First gear of a small reduction in a walking toy, on the shaft of a brushed motor. Distances run from the motor's front face.

- Shaft: 2 mm across, knurled with crests 0.1 mm higher, and 9.5 mm long.
- A bearing boss, 6 mm across, stands 1.6 mm out of the motor's face.
- The mating wheel is nylon with 30 teeth, module 0.5, 20 degree pressure angle and a profile shift of -0.35. It stands 10 mm from the shaft, from 3 to 5.5 mm out.
- Ratio 3:1.
- Speed 7,500 rpm in both directions, at about 1 N mm.
- Greased, in a closed case.
- The pinion must find its place on the shaft without a gauge.
- Yearly volume: 60,000.

A ratio of 3:1 against 30 teeth means ten teeth, and the 10 mm centre distance fits module 0.5. Ten plain teeth would be undercut, so the profile is shifted out by 0.35, to match the wheel's shift inward. That also leaves about 1 mm of material between the tooth roots and the bore.

The load is only 1 / 2.5 = 0.4 N at the teeth, so moulded acetal is strong enough, and it runs well against nylon.

The teeth reach from 2.2 to 6 mm out. They clear the motor's boss by 0.6 mm and overlap the wheel on both sides. Beyond them a 3.8 mm hub lengthens the grip on the shaft to about 7 mm. The bore is 1.98 mm, and the knurl bites into it, which holds in both directions.

The bore is blind, with a 1 mm floor. The pinion is pressed on until the shaft bottoms, and that sets its position. A chamfer at the mouth guides the shaft in.

CAD program (build123d, mm):

```python
"""Motor pinion. It is pressed on until the shaft bottoms in its hub. x runs out along the shaft, and the motor's front face lies at x = 1."""

import math
from build123d import *

DRAFT = 0.6
MODULE, PRESSURE, SHIFT, BACKLASH = 0.5, 20, 0.35, 0.1  # pinions are shifted out, wheels in
PINION = 10
PLANES = (4, 7, 10, 13.5)
GEAR_HUB_D = 3.8
CASE_X = 1
MOTOR_SHAFT = (2, 9.5, 38)
KNURL_PRESS = 0.02  # the bore is so much smaller than the plain shaft; the crests of the knurl stand 0.1 higher


def polar(at, radius, angle):
    return at[0] + radius * math.cos(math.radians(angle)), at[1] + radius * math.sin(math.radians(angle))


def peg(at, d, x0, x1, draft=DRAFT):
    """A round boss or core pin along x, d at x0, that narrows toward x1 (widens, if the draft is negative)."""
    place, length = Plane((x0, *at), z_dir=(x1 - x0, 0, 0)), abs(x1 - x0)
    return Solid.make_cone(d / 2, d / 2 - length * math.tan(math.radians(draft)), length, place) if draft else Solid.make_cylinder(d / 2, length, place)


def pitch_r(*teeth):
    """The pitch radius of a gear, or the centre distance of two."""
    return MODULE * sum(teeth) / 2


def gear(count, shift, x0, x1):
    """An involute spur gear about x with a tooth on +y."""
    r, angle = pitch_r(count), math.radians(PRESSURE)
    base, tip, root = r * math.cos(angle), r + MODULE * (1 + shift), r - MODULE * (1.25 - shift)
    thick = MODULE * (math.pi / 2 + 2 * shift * math.tan(angle)) - BACKLASH / 2

    def flank(radius, tooth, hand):
        roll = math.acos(min(base / radius, 1))
        half = thick / (2 * r) + math.tan(angle) - angle - math.tan(roll) + roll
        return x0, *polar((0, 0), radius, 360 * tooth / count + hand * math.degrees(half))

    edges, low = [], max(base, root)
    for k in range(count):
        for hand in (-1, 1):
            edges.append(Edge.make_three_point_arc(*(flank(radius, k, hand) for radius in (low, (low + tip) / 2, tip))))
            if root < base:
                edges.append(Edge.make_line(flank(root, k, hand), flank(base, k, hand)))
        edges += [Edge.make_line(flank(tip, k, -1), flank(tip, k, 1)), Edge.make_line(flank(root, k, 1), flank(root, k + 1, -1))]
    return Solid.extrude(Face(Wire(edges)), (x1 - x0, 0, 0))


def lead_in(at, d, x, way, size=0.3):
    """The chamfer at the mouth x of a bore that runs on toward way."""
    return peg(at, d + 2 * size, x, x + way * (size + 0.2), 45)


ORIGIN = (0, 0)

start, bottom, bore = PLANES[0] - 0.8, CASE_X + MOTOR_SHAFT[1], MOTOR_SHAFT[0] - KNURL_PRESS
with BuildPart() as pinion:
    add([gear(PINION, SHIFT, start, PLANES[1]), peg(ORIGIN, GEAR_HUB_D, PLANES[1], bottom + 1, 0.5)])
    add([peg(ORIGIN, bore, 0, bottom, 0), lead_in(ORIGIN, bore, start, 1)], mode=Mode.SUBTRACT)

result = pinion.part
```
